A vortex mixer's control panel needs a front cover, 8,000 a year, that keeps out drips and 70% ethanol wipes, shows the speed scale and passes a finger's push, 6 N at most, to the mode key. From the key's axis, in mm, its flat recess has sides curving through x ±64.8, ±61.3 and ±56.8 at y −34, −5 and 24.5, a straight top at 24.8, a bottom bowed to −36.3, and corner radii 1.8 above, 4.3 below. The key's button ends 0.3 below the floor, in a 25 x 16 window, and travels 0.3; a 15 x 21 rocker rim (x −39), a 4 lamp (y 10.5) and a removable 10 nut (x 39) stand through, the nut under a 23 knob 2 above the floor, turning 300° clockwise from the bottom, and narrow slots at x ±16.5, y −10 to 21, need covering.

A finger has to work the key through a closed surface, so the cover is a 0.25 mm PET film. It bends 0.6 mm plus the adhesive's thickness over the window: 0.3 and that thickness to reach the button, and 0.3 with it. At 0.5 mm it would be eight times as stiff in bending. The 6 N limit is still to be tested.

Self-adhesive sheet is cut on a steel-rule die, 0.3 mm inside the recess all round. The film stays whole over key and slots. Bare adhesive above the key would stick to the 6.8 mm button when pressed, so the adhesive has a 12 mm hole round the key's axis, punched before it is laminated to the film. The hole clears the button by 2.6 mm all round and lies wholly within the window. The lamp's hole is 4 mm, the lamp's own size, so it closes round it. The rocker's hole clears the rim by 0.2 mm a side. The dial's 17 mm hole leaves 2.7 mm outside the nut's corners for a socket, and the knob hides it.

Ten unevenly spaced ticks are engraved 0.125 mm deep, half the film. They end about 3 mm outside the knob's rim. All lie on glued film, because a groove over the key could start a crack.

CAD program (build123d, mm):

```python
"""Overlay."""

from build123d import *

OVERLAY_T = 0.25  # the film; its adhesive, not drawn, has a 12 mm hole round the origin, over the key
OVERLAY_SIDE = (64.5, -34), (61, -5), (56.5, 24.5)
OVERLAY_SAG, OVERLAY_LOW_R, OVERLAY_HIGH_R = 2, 4, 1.5
ROCKER_AT, DIAL_AT, LAMP_AT = (-39, 0), (39, 0), (0, 10.5)
LAMP_D = 4
OVERLAY_CUT = (15.4, 21.4, 1)
OVERLAY_DIAL_D = 17
V_ANGLE, TICK_W, TICK_FROM, TICK_TO = 120, 0.5, 11, 14.2
TICKS = 0, 31, 50, 68, 96, 133, 170, 207, 244, 300  # degrees clockwise from the bottom


def overlay_outline():
    right, left = OVERLAY_SIDE, [(-x, y) for x, y in OVERLAY_SIDE]
    with BuildSketch() as outline:
        with BuildLine():
            ThreePointArc(*right)
            ThreePointArc(*left)
            SagittaArc(right[0], left[0], OVERLAY_SAG)
            Line(right[2], left[2])
        make_face()
        fillet(outline.vertices().group_by(Axis.Y)[0], OVERLAY_LOW_R)
        fillet(outline.vertices().group_by(Axis.Y)[-1], OVERLAY_HIGH_R)
    return outline.sketch


with BuildPart() as overlay:
    with BuildSketch():
        add(overlay_outline())
        with Locations(ROCKER_AT):
            RectangleRounded(*OVERLAY_CUT, mode=Mode.SUBTRACT)
        with Locations(DIAL_AT):
            Circle(OVERLAY_DIAL_D / 2, mode=Mode.SUBTRACT)
        with Locations(LAMP_AT):
            Circle(LAMP_D / 2, mode=Mode.SUBTRACT)
    extrude(amount=OVERLAY_T)
    with BuildSketch(Plane.XY.offset(OVERLAY_T)):
        with Locations(DIAL_AT), Locations(*[Rot(0, 0, -90 - a) * Pos((TICK_FROM + TICK_TO) / 2, 0) for a in TICKS]):
            SlotCenterToCenter(TICK_TO - TICK_FROM, TICK_W)
    extrude(amount=-TICK_W / 4, taper=V_ANGLE / 2, mode=Mode.SUBTRACT)

result = overlay.part
```
